- Purpose: stop a quadcopter's motor from rocking on the 1 mm aluminium plate that it stands on. The part goes against that plate's underside.
- Origin on the motor axis, x outward along the arm.
- Motor screws: M3 from below, two holes 19 mm apart on the 45° line and two 16 mm apart on the 135° line. The shaft's tail and clip need 8 mm clear in the middle.
- Frame standoffs: M3 studs at (±21, ±23) mm, which come down through the plate and take nuts.
- Thrust is up to 11 N. In hover the blades pass 165 to 180 times a second, and the rotor must not rock at that rate.
- Every gram counts, as it flies.
- Four a year.

Rocking is a bending problem, so thickness matters most: 2 mm sheet is eight times as stiff as the 1 mm plate above it.

The shortest way from the motor screws to firm ground is straight to the four studs. The part is therefore a cross. A 29 mm hub carries the screw holes, and four 9 mm arms run out to studs 31 mm away. The arms leave 2.8 mm of metal beside each 3.4 mm hole. A full rectangle over the same studs would weigh about twice as much; the cross weighs about 7 g.

Corners between hub and arms are rounded to 4 mm. An 8 mm centre hole clears the shaft's tail.

It is laser-cut from aluminium 5052-H32 and small enough to be tumbled for its edges. The rocking is estimated at 205 Hz and above, and has to be tested.

CAD program (CadQuery, mm):

```python
"""Motor plate."""

import math
import cadquery as cq

EDGE_R = 4
MOTOR_REACH = 208
BOLT_ROWS = [(60, 34), (133, 15.5), (187, 23), (229, 23)]  # along, across
M3_CLEAR = 3.4
MOTOR_PLATE_T, MOTOR_PLATE_ARM_W, MOTOR_PLATE_HUB_D = 2, 9, 29
MOUNT_SPANS = {45: 19, 135: 16}  # angle: distance between the two holes
RELIEF_D = 8


def turned(x, y, angle):
    c, s = math.cos(math.radians(angle)), math.sin(math.radians(angle))
    return (x * c - y * s, x * s + y * c)


ARM_BOLTS = [(x, side * y) for x, y in BOLT_ROWS for side in (-1, 1)]
MOUNT_HOLES = [turned(side * span / 2, 0, a) for a, span in MOUNT_SPANS.items() for side in (-1, 1)]
MOTOR_BOLTS = [(x - MOTOR_REACH, y) for x, y in ARM_BOLTS[4:]]

plate = cq.Workplane("XY").circle(MOTOR_PLATE_HUB_D / 2).extrude(MOTOR_PLATE_T)
for x, y in MOTOR_BOLTS[2:]:
    arm = (
        cq.Workplane("XY")
        .slot2D(2 * math.hypot(x, y) + MOTOR_PLATE_ARM_W, MOTOR_PLATE_ARM_W, math.degrees(math.atan2(y, x)))
        .extrude(MOTOR_PLATE_T)
    )
    plate = plate.union(arm)

# corners where the arms leave the hub
plate = (
    plate.edges("|Z")
    .filter(lambda e: math.hypot(e.Center().x, e.Center().y) < MOTOR_PLATE_HUB_D / 2 + 1)
    .fillet(EDGE_R)
)

plate = (
    plate.faces(">Z")
    .workplane(origin=(0, 0, 0))
    .pushPoints(MOTOR_BOLTS + MOUNT_HOLES)
    .hole(M3_CLEAR)
    .faces(">Z")
    .workplane(origin=(0, 0, 0))
    .hole(RELIEF_D)
)

result = plate
```
